The shoulder end of a robot's lower arm has a round recess with the heads of its main screws in it. Chips collect there unless it is closed.

Seen from the recess's centre:
- the opening is 302 mm across and 93 mm deep
- a flat machined rim surrounds it, out to about 338 mm
- six M5 threads stand in the rim, evenly spaced on a 321 mm circle.

The cover must come off with a hex key for checking the screws, must not overhang the rim, and should bow less than 3 mm under a 200 N push of a hand in the middle. It sees chips, oil mist and paint-shop handling. Yearly need: 1,000.

This is a flat lid with no sealing pressure to hold, so a laser-cut disc does it, with no forming tool. The push sets the thickness. A 2 mm steel disc held on a 321 mm circle bows about 1.7 mm under 200 N, counted as freely supported. Bending stiffness goes with the cube of thickness, so 1 mm sheet would have only an eighth of it.

DC01 is cheap, cuts cleanly and takes paint. The disc is 332 mm across. That covers 15 mm of rim all round and stays about 3 mm inside its edge, so a small offset never shows as an overhang. Six 5.5 mm holes on the 321 mm circle take the M5 screws with room for scatter. At 1.4 kg, one hand lifts it off.

CAD program (build123d, mm):

```python
"""Shoulder cap."""

import math
from collections import namedtuple
from build123d import *

LOWER_ARM = 870
FAR = (0, 1, 0)
PITCH = {3: 0.5, 4: 0.7, 5: 0.8, 6: 1, 8: 1.25, 10: 1.5, 12: 1.75, 16: 2}  # ISO 261 coarse
CLEARANCE = {3: 3.4, 4: 4.5, 5: 5.5, 6: 6.6, 8: 9, 10: 11, 12: 13.5}  # ISO 273 medium
Reducer = namedtuple("Reducer", "name ratio flange thick body height case_circle case_screws out_circle out_screws pilot crank sun kg outlet_at clamp_at")
SHOULDER_REDUCER = Reducer("cycloidal reducer 3500 N m", 141, 326, 30, 284, 100, 304, 16, 200, 18, 110, 72, 50, 43, 337.5, (315, 270))
ELBOW_REDUCER = Reducer("cycloidal reducer 1570 N m", 145, 280, 25, 238, 95, 260, 12, 160, 12, 90, 58, 40, 26, 180, (150,))
Gear = namedtuple("Gear", "module teeth width")  # 20 degree involute
CHEEK_PINION, CHEEK_WHEEL = Gear(1.5, 36, 12), Gear(1.5, 68, 12)


def centres(pinion, wheel):
    return pinion.module * (pinion.teeth + wheel.teeth) / 2


BOX_WIDTH = 220
BOX_HEIGHT = 150
PANEL_THICK, PANEL_SCREWS, PANEL_SOCKETS, PANEL_AIR, PANEL_EARTH = 6, (100, 65), ((-62, 0), (62, 0)), (0, -40), (35, -47)
SOCKET_WINDOW = (35, 86)
SOCKET_SCREWS = (32, 103)
BOARD_HOLES = (56, 36)
BOARD_AT = (0, 31)
CELL_BOX_AT = (0, -9)
CELL_BOX_SCREWS = 62
VALVE_BOSS = (24, 8)
VALVE_SCREWS = 42
SHOULDER_SEAT = 20
ARM_SEAT = SHOULDER_SEAT + SHOULDER_REDUCER.height
ELBOW_SEAT = 95
HEAD_SEAT = ELBOW_SEAT + ELBOW_REDUCER.height
HUB, HUB_PLATE, HUB_RIM, HUB_RECESS = 340, 25, 238, 302
HEAD, HEAD_PLATE, HEAD_RIM, HEAD_RECESS = 276, 25, 266, 238
CAP_THICK = 2
CHEEK_CENTRES = centres(CHEEK_PINION, CHEEK_WHEEL)
GASKET = 1
CHEEK_OUTLINE = [(78, 0, 60), (76, 40, 14), (36, 71, 25), (-46, 71, 25), (-116, 40, 14), (-118, 0, 60), (-116, -40, 14), (-46, -71, 25), (36, -71, 25), (76, -40, 14)]
CHEEK_ROOM = [(0, 0, 56), (-CHEEK_CENTRES, 0, 32.5)]  # two circles and their tangents
COVER_SCREWS = [(x, side * z) for x, z in ((65, 31), (29, 61), (-42, 61), (-106, 32)) for side in (1, -1)]
TOOL_CIRCLE = 80
POST_THICK = 6
POST_WIDTH = 40
POST_TOP = 180


def facing(point, way):
    """The plane through a point that looks along an axis. Its own x is the link's x, or y if it looks along x."""
    return Plane(point, x_dir=(0, 1, 0) if way[0] else (1, 0, 0), z_dir=way)


def polar(radius, degrees):
    return radius * math.cos(math.radians(degrees)), radius * math.sin(math.radians(degrees))


def circle_of(diameter, count, start=0.0):
    return [polar(diameter / 2, start + 360 * k / count) for k in range(count)]


def corners_of(width, height, radius=None, at=(0, 0)):
    return [(at[0] + a * width / 2, at[1] + b * height / 2, *([] if radius is None else [radius])) for a, b in ((1, 1), (-1, 1), (-1, -1), (1, -1))]


def blended(corners):
    """For each corner (x, y, radius) of a closed outline: where its arc starts and ends, its centre and its turn."""
    arcs = []
    for before, corner, after in zip([corners[-1], *corners], corners, [*corners[1:], corners[0]]):
        p, radius = Vector(corner[:2]), corner[2] if len(corner) > 2 else 0
        a, b = (Vector(before[:2]) - p).normalized(), (Vector(after[:2]) - p).normalized()
        half = math.radians(a.get_angle(b)) / 2
        arcs.append((p + a * (radius / math.tan(half)), p + b * (radius / math.tan(half)),
                     p + (a + b).normalized() * (radius / math.sin(half)) if radius else p, 1 if a.cross(b).Z < 0 else -1))
    return arcs


def outline(plane, corners):
    """A face with rounded corners."""
    arcs, edges = blended(corners), []
    for (start, end, centre, _), following in zip(arcs, [*arcs[1:], arcs[0]]):
        if (start - end).length > 1e-6:
            middle = centre + ((start + end) / 2 - centre).normalized() * (start - centre).length
            edges.append(Edge.make_three_point_arc(start, middle, end))
        if (following[0] - end).length > 1e-6:
            edges.append(Edge.make_line(end, following[0]))
    face = Face(Wire(edges))
    return plane * (face if face.normal_at().Z > 0 else -face)


def grown(corners, by):
    """The same outline, offset outward."""
    turn = 1 if sum(a[0] * b[1] - a[1] * b[0] for a, b in zip(corners, [*corners[1:], corners[0]])) > 0 else -1
    moved = []
    for before, corner, after in zip([corners[-1], *corners], corners, [*corners[1:], corners[0]]):
        p = Vector(corner[:2])
        a, b = (p - Vector(before[:2])).normalized(), (Vector(after[:2]) - p).normalized()
        q = p + Vector(a.Y + b.Y, -a.X - b.X) * (turn * by / (1 + a.dot(b)))
        moved.append((q.X, q.Y, max(corner[2] + by * (1 if a.cross(b).Z * turn > 0 else -1), 0.5)))
    return moved


def belted(circles):
    """The corners of the outline that wraps a large circle and a smaller one to its left."""
    (x0, _, r0), (x1, _, r1) = circles
    lean = math.degrees(math.asin((r0 - r1) / (x0 - x1)))
    wide, slim = (90 + lean) / 2, (90 - lean) / 2
    large = [(x0 + x, y, r0) for x, y in (polar(r0 / math.cos(math.radians(wide)), a) for a in (-wide, wide))]
    return large + [(x1 + x, y, r1) for x, y in (polar(r1 / math.cos(math.radians(slim)), 180 + a) for a in (-slim, slim))]


def prism(plane, corners, start, end, mode=Mode.ADD):
    return extrude(outline(plane.offset(start), corners), end - start, dir=plane.z_dir, mode=mode)


class Holes(namedtuple("Holes", "name plane spots d depth thread pitch sink above reamed", defaults=(0, 0, None, 0, False))):
    """Drilled holes. thread: tapped depth; sink: (diameter, metal above the plane) of a spot face; above: metal over the plane."""

    @property
    def drill(self):
        return round((self.d - self.pitch) * 10) / 10 if self.thread else self.d

    def places(self, lift=0):
        return [self.plane.location * Pos(x, y, lift) for x, y in self.spots]

    def cut(self):
        r, core = self.d / 2, self.drill / 2
        steps = [(core, -self.thread), (r, -self.thread)] if 0 < self.thread < self.depth else []
        mouth = [(r, 0), (self.sink[0] / 2, 0), (self.sink[0] / 2, self.sink[1]), (0, self.sink[1])] if self.sink else [(r, self.above), (0, self.above)]
        shape = [(0, -self.depth), (core if steps else r, -self.depth), *steps, *mouth]
        hole = Solid.revolve(outline(Plane.XZ, shape), 360, Axis.Z)
        add([place * hole for place in self.places()], mode=Mode.SUBTRACT)

    def threads(self):
        return [{"male": False, "d": self.d, "pitch": self.pitch, "from": list(a.position), "to": list(b.position)}
                for a, b in zip(self.places(), self.places(-self.thread))] if self.thread else []


def tapped(name, plane, spots, size, thread, through=False, pitch=None, **more):
    pitch = pitch or PITCH[size]
    return Holes(name, plane, spots, size, thread if through else thread + 3 * pitch, thread, pitch, **more)


def cleared(name, plane, spots, size, depth, **more):
    return Holes(name, plane, spots, CLEARANCE[size], depth, **more)


def machine(features):
    for feature in features:
        feature.cut()


PANEL_SPOTS = [(a * PANEL_SCREWS[0], b * PANEL_SCREWS[1]) for a in (-1, 0, 1) for b in (-1, 1)]
ArmEnd = namedtuple("ArmEnd", "name z d seat plate rim recess reducer")
ARM_HUB = ArmEnd("shoulder", 0, HUB, ARM_SEAT, HUB_PLATE, HUB_RIM, HUB_RECESS, SHOULDER_REDUCER)
ARM_HEAD = ArmEnd("elbow", LOWER_ARM, HEAD, HEAD_SEAT, HEAD_PLATE, HEAD_RIM, HEAD_RECESS, ELBOW_REDUCER)


def cap_holes(end):
    return tapped(f"{end.name} cap screws", facing((0, end.rim, end.z), FAR), circle_of((end.d + end.recess) / 2, 6), 5, 12)


BETWEEN = (30, 150, 210, 330)
BLOCK_SPOTS = [polar(TOOL_CIRCLE / 2, angle) for angle in BETWEEN]
Flat = namedtuple("Flat", "thick corners holes windows drilled", defaults=((), ()))


def disc_outline(diameter):
    return corners_of(diameter, diameter, diameter / 2)


def arm_cap(end):
    return Flat(CAP_THICK, disc_outline(end.d - 8), [(x, y, CLEARANCE[5]) for x, y in cap_holes(end).spots])


GLAND, PANEL_FACE = 25, Plane.XY.offset(PANEL_THICK)
POST_HALF = [(44, 10, 3), (44, 30, 5), (POST_WIDTH / 2, 56, 20), (POST_WIDTH / 2, POST_TOP - 38, 20), (25, POST_TOP - 20, 20), (25, POST_TOP + 25, 24)]
SOCKET_HOLES = tapped("socket screws", PANEL_FACE, [spot for at in PANEL_SOCKETS for spot in corners_of(*SOCKET_SCREWS, at=at)], 4, PANEL_THICK, True)
STANDOFF_HOLES = tapped("board standoffs", PANEL_FACE, corners_of(*BOARD_HOLES, at=BOARD_AT), 3, PANEL_THICK, True)
CELL_BOX_HOLES = tapped("cell box screws", PANEL_FACE, [(CELL_BOX_AT[0] + way * CELL_BOX_SCREWS / 2, CELL_BOX_AT[1]) for way in (1, -1)], 3, PANEL_THICK, True)
EARTH_HOLE = tapped("earth screw", PANEL_FACE, [PANEL_EARTH], 6, PANEL_THICK, True)
VALVE_BOLTS = cleared("valve screws", PANEL_FACE, [(PANEL_AIR[0] + way * VALVE_SCREWS / 2, PANEL_AIR[1]) for way in (1, -1)], 4, PANEL_THICK)
FLATS = {
    "Shoulder cap": arm_cap(ARM_HUB),
    "Elbow cap": arm_cap(ARM_HEAD),
    "Connector panel": Flat(PANEL_THICK, corners_of(BOX_WIDTH - 2, BOX_HEIGHT - 2, 6), [*((x, y, CLEARANCE[6]) for x, y in PANEL_SPOTS), (*PANEL_AIR, VALVE_BOSS[0] + 0.5)],
                            [corners_of(*SOCKET_WINDOW, 2, at) for at in PANEL_SOCKETS], [SOCKET_HOLES, STANDOFF_HOLES, CELL_BOX_HOLES, EARTH_HOLE, VALVE_BOLTS]),
    "Hose post": Flat(POST_THICK, POST_HALF + [(-x, y, r) for x, y, r in POST_HALF[::-1]],
                      [(x, y, CLEARANCE[6]) for x, y in BLOCK_SPOTS if y > 0] + [(0, POST_TOP, GLAND + 0.5)]),
    "Wrist gasket": Flat(GASKET, grown(CHEEK_OUTLINE, -0.5), [(x, y, CLEARANCE[5]) for x, y in COVER_SCREWS], [belted(CHEEK_ROOM)]),
}
flat = FLATS["Shoulder cap"]

with BuildPart() as sheet:
    prism(Plane.XY, flat.corners, 0, flat.thick)
    for x, y, d in flat.holes:
        with Locations((x, y, flat.thick)):
            Hole(d / 2)
    for window in flat.windows:
        prism(Plane.XY, window, 0, flat.thick, Mode.SUBTRACT)
    machine(flat.drilled)

result = sheet.part
```
